The legs of a small camera drone end in open plastic tubes, and we need something to close them that grips paving and softens the landing. The tube's end is 10 mm wide and 6.6 mm deep outside, and 7.6 by 4.2 mm inside, flat on three sides and rounded on the fourth. It widens slightly upward. An antenna strip is stuck to its inside and ends 4 mm above the tube's end. The ground is 6.5 mm below it.

A hard landing puts 31 N on one foot, with 10 N sideways. The foot must stay on when the drone is dragged over grass, between 0 and 40 °C. 120,000 a year.

Grip and cushioning both point to rubber. Natural rubber is pressed in a simple two-part mould, parted at the shoulder between block and stud.

The block fills the 6.5 mm to the ground and follows the tube's outline, but 0.35 mm inside it, so a foot that is glued slightly off doesn't overhang. Its sides taper by 1° to leave the mould. About 50 mm² meets the ground, so 31 N is 0.6 MPa, and the rubber gives by roughly a millimetre.

A stud 3 mm high enters the tube with 0.05 mm of room all round for glue, and stays 1 mm short of the antenna. It takes the sideways 10 N on the tube's walls, so that the glue doesn't have to carry it alone.

The part in CadQuery (millimetres):

```python
"""Foot."""

import math
import cadquery as cq

THIN = 1.2
DRAFT = 1
GLUE = 0.05
LEG_FOOT = (4.3, 9.6, 10)
LEG_BULGE = 14
FOOT_H = 6.5


def tan(degrees):
    return math.tan(math.radians(degrees))


def directions(points, k):
    """The headings of the edges before and after a corner."""
    before = (points[k] - points[k - 1]).normalized()
    after = (points[(k + 1) % len(points)] - points[k]).normalized()
    return before, after


def inset(corners, by):
    """The outline with its edges moved inward; the corners are convex and run counterclockwise."""
    points = [cq.Vector(x, y) for x, y, _ in corners]
    moved = []
    for k, (_, _, r) in enumerate(corners):
        p, q = directions(points, k)
        point = points[k] + (q - p) * (by / p.cross(q).z)
        moved.append((point.x, point.y, max(r - by, min(r, 0.3))))
    return moved


def outline(workplane, corners):
    """A closed wire with rounded corners."""
    points = [cq.Vector(x, y) for x, y, _ in corners]
    bends = []
    for k, (_, _, r) in enumerate(corners):
        p, q = directions(points, k)
        back = r * math.tan(p.getAngle(q) / 2)
        bends.append((points[k] - p * back, points[k] + q * back))
    wire = workplane.moveTo(bends[-1][1].x, bends[-1][1].y)
    for start, end in bends:
        wire = wire.lineTo(start.x, start.y).tangentArcPoint((end.x, end.y), relative=False)
    return wire.close()


def leg_section(inner, outer, width, wall=0.0):
    """Flat on three sides; the outer face is round."""
    return inset([(inner, -width / 2, 0.4), (outer, -width / 2, 0.4), (outer + width / 4.6, 0, LEG_BULGE * width / 14), (outer, width / 2, 0.4), (inner, width / 2, 0.4)], wall)


def make_foot():
    top = outline(cq.Workplane("XY"), leg_section(*LEG_FOOT, 0.35))
    bottom = outline(top.workplane(offset=-FOOT_H), leg_section(*LEG_FOOT, 0.35 + FOOT_H * tan(DRAFT)))
    foot = bottom.loft(ruled=True)
    stud = outline(cq.Workplane("XY"), leg_section(*LEG_FOOT, THIN + GLUE)).extrude(3)  # stud, glued into the leg
    return foot.union(stud)


result = make_foot()
```
